Two of these grip round blanks, 24 to 38 mm in diameter, standing upright in a tray. The gripper comes down from above.

Datum: the gripper's centre line, heights from the top of its jaw guide.
- Each jaw has an upright lug, 12 mm wide and 18 mm high. Its inner face is 28 mm from the centre line when open and 11 mm when closed. Two M4 clearance holes at heights 5 and 13; the screws come from outside and reach 6 mm past the lug. From the lug's inner face the jaw's top runs 10 mm inward, 8 mm wide and at height 1; the finger stands on it.
- A camera beside the gripper ends at height 44. It must stay at least 35 mm above whatever the tips touch.
- Rubber pads, 9 x 22 x 1.5 mm, will be bonded where the blank is held.

Grip force is 100 N. Blanks are oily, and their centre must not depend on their diameter. We make 200 a year.

To centre any diameter, each tip has a vee. At 120° it is shallow enough for a slim finger: 24 mm wide and about 6 mm deep, it leaves 4 mm of metal behind. Its bottom has a 6 mm radius, so a milling cutter can make it. It is 24 mm long, to hold the 22 mm pads, and blanks from 24 to 38 mm all touch the pads between their edges.

The tips end at height 86, 42 mm beyond the camera. The finger is 10 mm thick, so when the jaws close the faces stop 1 mm from the centre line and never clash. At 26 mm wide, it bends little: 100 N at the vee's middle, 56 mm above the lug, gives 5,600 / 433 = 13 MPa and about 0.04 mm.

It is milled from 6061 bar. Two M4 threads go through it. The tip's back is bevelled to slip in beside neighbouring blanks.

CAD program (OpenSCAD, mm):

```openscad
// Finger. z = 0 is the top of the jaw guide, and z runs toward the tip. The gripper's centre line lies toward -y, 26 from y = 0 when the jaws are open and 9 when they are closed.

$fn = 96;
eps = 0.01;

FINGER = [10, 26, 86];
FINGER_BACK = 2;  // the tips stand 42 beyond the lens

// for round blanks of 24 to 38
VEE = 120;
VEE_W = 24;
VEE_R = 6;
VEE_LONG = 24;

FINGER_FACE = FINGER_BACK - FINGER[0];
VEE_SLOPE = 90 - VEE / 2;
VEE_APEX = FINGER_FACE + VEE_W / 2 * tan(VEE_SLOPE);

module jaw_screws(y) {
    for (z = [5, 13])
        translate([0, y, z]) rotate([90, 0, 0]) children();
}

module finger_outline() {
    long = FINGER[2];
    polygon([
        [FINGER_BACK, 1],
        [FINGER_BACK, long - 4],
        [FINGER_BACK - 1.5, long],
        [FINGER_FACE, long],
        [FINGER_FACE, 1]
    ]);
}

// The vee opens toward -y and its apex is rounded.
module vee_outline() {
    base = 2 * FINGER_FACE - VEE_APEX;
    centre = VEE_APEX - VEE_R / sin(VEE / 2);
    steps = 8;
    polygon(concat(
        [[-VEE_W, base], [VEE_W, base]],
        [for (i = [-steps:steps])
            let (a = 90 + i * VEE_SLOPE / steps)
            [VEE_R * cos(a), centre + VEE_R * sin(a)]]
    ));
}

module finger() {
    difference() {
        rotate([90, 0, 90])
            linear_extrude(FINGER[1], center = true) finger_outline();
        translate([0, 0, FINGER[2] - VEE_LONG])
            linear_extrude(VEE_LONG + eps) vee_outline();
        jaw_screws(FINGER_BACK + eps)
            cylinder(d = 4, h = FINGER[0] + 2 * eps);
    }
}

finger();
```
